- Keeps an 18 mm bundle of wires apart from the grease and the spinning shaft in the middle of a robot's slewing reducer. It stands still while the robot turns ±165° at up to 163°/s.
- Datum: the reducer's lower output face; up is positive.
- The reducer's bore is 54 mm at that face. An O-ring of 56 mm bore lies in the face and must be covered. Four M4 threads lie outside it on a 68 mm circle.
- Below the face, a recess 84 mm across and 20 mm deep is free.
- A shaft with a 53 mm bore spins round the tube from 73 to 132 mm.
- A lip seal for 50 mm, fixed in the turning part, sits from 139 to 147 mm. It is pushed over the tube blind, lip first.
- 500 a year.

Everything here is round and needs a true sealing surface, so the tube is turned from hollow C45 bar and blackened. Turning leaves a fine spiral that wears the lip and can carry grease past it, so before blackening the 50 mm surface is plunge-ground from 139 to 150 mm, to Ra 0.2 to 0.8 µm. The lip rubs at only 2.84 rad/s × 25 mm = 0.07 m/s, so I leave the steel unhardened.

A 78 mm flange, 4 mm thick, covers the O-ring and takes four M4 screws inside the recess. Above it a 53.96 mm spigot, 6 mm long, centres the tube in the reducer. The rest is 50 mm across, which leaves 1.5 mm to the spinning shaft.

The 44 mm bore leaves a 3 mm wall and plenty of room for the wires to twist. Its lower mouth has a 1.5 mm chamfer where they enter. The tube ends at 155 mm in a 5 mm nose that narrows to 46.4 mm, so the unseen lip is spread gently and not folded back.

The part in build123d (millimetres):

```python
"""Cable tube."""

import math
from collections import namedtuple
from functools import cache
from build123d import *

X, Y, Z = Vector(1, 0, 0), Vector(0, 1, 0), Vector(0, 0, 1)
Holes = namedtuple("Holes", "at out d depth pitch through head ream", defaults=(0, False, None, False))  # head: counterbore (d, height above at)
Seat = namedtuple("Seat", "at out steps island", defaults=(0,))  # a stepped bore: (diameter, depth below at), each step but a spot face with a lead-in
Flat = namedtuple("Flat", "at out w h r high island", defaults=(0,))  # a milled face; island: a spigot left standing on it
CLEARANCE = {3: 3.4, 4: 4.5, 5: 5.5, 6: 6.6, 8: 9, 10: 11, 16: 18}
LEAD_IN = 0.5
SPOT_FACE = 2
PLAY = 0.04


def facing(at, out):
    """The plane through at that looks along out."""
    return Plane(origin=at, x_dir=Y if abs(out.X) > 0.01 else X, z_dir=out)


def polar(r, angle):
    return r * math.cos(math.radians(angle)), r * math.sin(math.radians(angle))


def bolt_circle(at, out, d, count, start=0):
    return [facing(at, out).from_local_coords(polar(d / 2, start + 360 * k / count)) for k in range(count)]


def clear(at, out, size, depth, head=None):
    return Holes([Vector(p) for p in at], out, CLEARANCE[size], depth, through=True, head=head)


Cycloid = namedtuple("Cycloid", "od flange pcd count screw spigot depth body carrier face out_pcd out_count out_screw bore")
RV_1 = Cycloid(226, 50, 208, 16, 8, 190, 18, 0, 176, 69, 126, 9, 10, 54)
TUBE_SEAL = (50, 72, 8)
CORNERS = [(1, 1), (-1, 1), (-1, -1), (1, -1)]
C = -LEAD_IN
TUBE_PCD = 68
TUBE_FLANGE = 4
TUBE_TOP, TUBE_NOSE = 155, (46.4, 5)  # the nose, across its end and long, is the lead-in to DIN 3760 for the lip seal
CABLE_TUBE = [(22, -TUBE_FLANGE, -1.5), (39, -TUBE_FLANGE, C), (39, 0), ((RV_1.bore - PLAY) / 2, 0), ((RV_1.bore - PLAY) / 2, 6, C), (TUBE_SEAL[0] / 2, 6),
              (TUBE_SEAL[0] / 2, TUBE_TOP - TUBE_NOSE[1]), (TUBE_NOSE[0] / 2, TUBE_TOP), (22, TUBE_TOP, C)]
CABLE_TUBE_CUTS = dict(screws=clear(bolt_circle((0, 0, -TUBE_FLANGE), -Z, TUBE_PCD, 4), -Z, 4, TUBE_FLANGE))
CUT = Mode.SUBTRACT


def outline(corners):
    """A face inside corners (x, y, size): a positive size rounds the corner, a negative one chamfers it."""
    spots, edges, ends = [Vector(c[0], c[1]) for c in corners], [], []
    for k, corner in enumerate(corners):
        here, size = spots[k], corner[2] if len(corner) > 2 else 0
        back, on = (spots[k - 1] - here).normalized(), (spots[(k + 1) % len(spots)] - here).normalized()
        half = math.radians(back.get_angle(on)) / 2
        reach = size / math.tan(half) if size > 0 else -size
        ends.append((here + back * reach, here + on * reach, here + (back + on).normalized() * (size / math.sin(half) - size) if size > 0 else None))
    for k, (start, end, middle) in enumerate(ends):
        if (start - ends[k - 1][1]).length > 1e-5:
            edges.append(Edge.make_line(ends[k - 1][1], start))
        if (end - start).length > 1e-5:
            edges.append(Edge.make_line(start, end) if middle is None else Edge.make_three_point_arc(start, middle, end))
    return Face(Wire(edges))


def rect(w, h, r=0, at=(0, 0)):
    return [(at[0] + i * w / 2, at[1] + j * h / 2, r) for i, j in CORNERS]


def turned(profile, at=(0, 0, 0), along=Z):
    """A profile of (radius, height) revolved."""
    return Solid.revolve(Plane.XZ * outline(profile), 360, Axis.Z).transform_shape(facing(at, along).reverse_transform)


def prism(corners, plane, height, slope=0, edge=0):
    """An outline extruded from a plane, with draft and a rounded far edge."""
    way = plane.z_dir * math.copysign(1, height)
    solid = Solid.extrude(plane * outline(corners), way * abs(height))
    if slope:
        solid = solid.draft([f for f in solid.faces() if abs(f.normal_at().dot(way)) < 0.5], Plane(plane.origin, z_dir=way), slope)
    return solid.fillet(edge, solid.faces().sort_by(Axis(plane.origin, way))[-1].edges()) if edge else solid


def cutters(feature):
    """What the machine takes away for one feature."""
    if isinstance(feature, Flat):
        plane = facing(feature.at, feature.out)
        disc = feature.w == feature.h == 2 * feature.r
        room = Solid.make_cylinder(feature.r, feature.high + 0.5, plane) if disc else prism(rect(feature.w, feature.h, feature.r), plane, feature.high + 0.5)
        return [room.cut(Solid.make_cylinder(feature.island / 2, feature.high + 1, plane)) if feature.island else room]
    if isinstance(feature, Seat):
        profile, top = [], 0
        for d, depth in feature.steps:
            profile += [(d / 2 + LEAD_IN, -top), (d / 2, -top - LEAD_IN)] * (depth > SPOT_FACE) + [(d / 2, -depth)]
            top = depth
        return [turned([(feature.island / 2, 0.5), (profile[0][0], 0.5), *profile, (feature.island / 2, -top)], feature.at, feature.out)]
    r, depth = feature.d / 2, feature.depth + 0.5 * feature.through
    profile = [(0, feature.head[1] + 0.5), (feature.head[0] / 2, feature.head[1] + 0.5), (feature.head[0] / 2, 0), (r, 0)] if feature.head else [(0, 0.5), (r, 0.5)]
    profile += [(r, -depth)]
    if feature.pitch and not feature.through:  # the tap drill runs on by two pitches
        core, depth = r - feature.pitch / 2, depth + 2 * feature.pitch
        profile += [(core, -feature.depth), (core, -depth)]
    hole = turned(profile + [(0, -depth)])
    return [hole.moved(facing(p, feature.out).location) for p in feature.at]


def machine(features):
    """Cuts a piece's faces and seats, then its holes."""
    for feature in features.values():
        if not isinstance(feature, Holes):
            add(cutters(feature), mode=CUT)
    add([tool for feature in features.values() if isinstance(feature, Holes) for tool in cutters(feature)], mode=CUT)


def lathe_piece(profile, cuts):
    with BuildPart() as piece:
        revolve(Plane.XZ * outline(profile), Axis.Z)
        if cuts:
            machine(cuts)
    return piece.part


@cache
def make_cable_tube():
    return lathe_piece(CABLE_TUBE, CABLE_TUBE_CUTS)


result = make_cable_tube()
```
